Small extension springs in a robot hand hang on posts that stand in 1.5 mm holes in aluminium, at least 2 mm deep and open at the far end. The hooks are of 0.5 or 0.8 mm wire, and their middle lies 0.3 to 0.6 mm outside the hole's mouth; the strongest pulls sideways with 30 N, and its force changes at every stroke. No post may stand out more than 2 mm, because links pass close by, and 3,000 are needed a year.

One post serves both wire sizes, so there is only one small part to stock. It is turned from 303 stainless, 1.46 mm in diameter and 3.6 mm long, which leaves 0.02 mm all round for adhesive. Bonding spares the thin aluminium walls a press fit.

A groove 0.9 mm wide and 0.2 mm deep keeps the hook in place. It takes the 0.8 mm wire with little play. Its middle lies 1 mm from the outer end, so the post stands out 1.3 to 1.6 mm, and at least 2 mm stays in the hole.

The groove is the weakest section, 1.06 mm thick. With 30 N acting 0.45 mm from its edge, the bending stress is 13.5 / 0.117 = 115 MPa. Both ends are chamfered 0.15 mm to lead into the hole.

The model, in build123d:

```python
"""Spring post."""

import math
from build123d import *

BONDED = 0.02
HOOK_GROOVE_DEPTH = 0.2
POST_PIN = 1.5
POST_L = 3.6
POST_GROOVE = 0.9
POST_GROOVE_AT = 1
CUT = Mode.SUBTRACT
Z = Vector(0, 0, 1)


def outline(corners):
    """A face through corners (u, v), rounded where a radius follows."""
    marks = []
    for before, here, after in zip(corners[-1:] + corners[:-1], corners, corners[1:] + corners[:1]):
        p = Vector(*here[:2])
        if len(here) == 2:
            marks.append((p,))
            continue
        a, b = (Vector(*before[:2]) - p).normalized(), (Vector(*after[:2]) - p).normalized()
        half, r = math.acos(a.dot(b)) / 2, here[2]
        marks.append((p + a * (r / math.tan(half)), p + (a + b).normalized() * (r / math.sin(half) - r), p + b * (r / math.tan(half))))
    return closed(marks)


def closed(marks):
    edges = []
    for here, after in zip(marks, marks[1:] + marks[:1]):
        if len(here) == 3:
            edges.append(Edge.make_three_point_arc(*here))
        if (after[0] - here[-1]).length > 1e-6:
            edges.append(Edge.make_line(here[-1], after[0]))
    return Face(Wire(edges))


def spin(profile, at=(0, 0, 0), way=Z, mode=Mode.ADD):
    """Revolves corners (radius, distance along way) about the line through at."""
    revolve(Plane(at, z_dir=way) * (Plane.XZ * outline(profile)), Axis(at, way), mode=mode)


def tube(bore, d, z0, z1, edge=0):
    """The profile of a ring or shaft, with its outer edges broken."""
    outer = [(d / 2 - edge, z0), (d / 2, z0 + edge), (d / 2, z1 - edge), (d / 2 - edge, z1)] if edge else [(d / 2, z0), (d / 2, z1)]
    return [(bore / 2, z0), *outer, (bore / 2, z1)]


d = POST_PIN - 2 * BONDED
length = POST_L
grooves = [POST_GROOVE_AT]
width = POST_GROOVE

with BuildPart() as part:
    spin(tube(0, d, 0, length, 0.15))
    for z in grooves:
        spin(tube(d - 2 * HOOK_GROOVE_DEPTH, d + 1, z - width / 2, z + width / 2), mode=CUT)

result = part.part
```
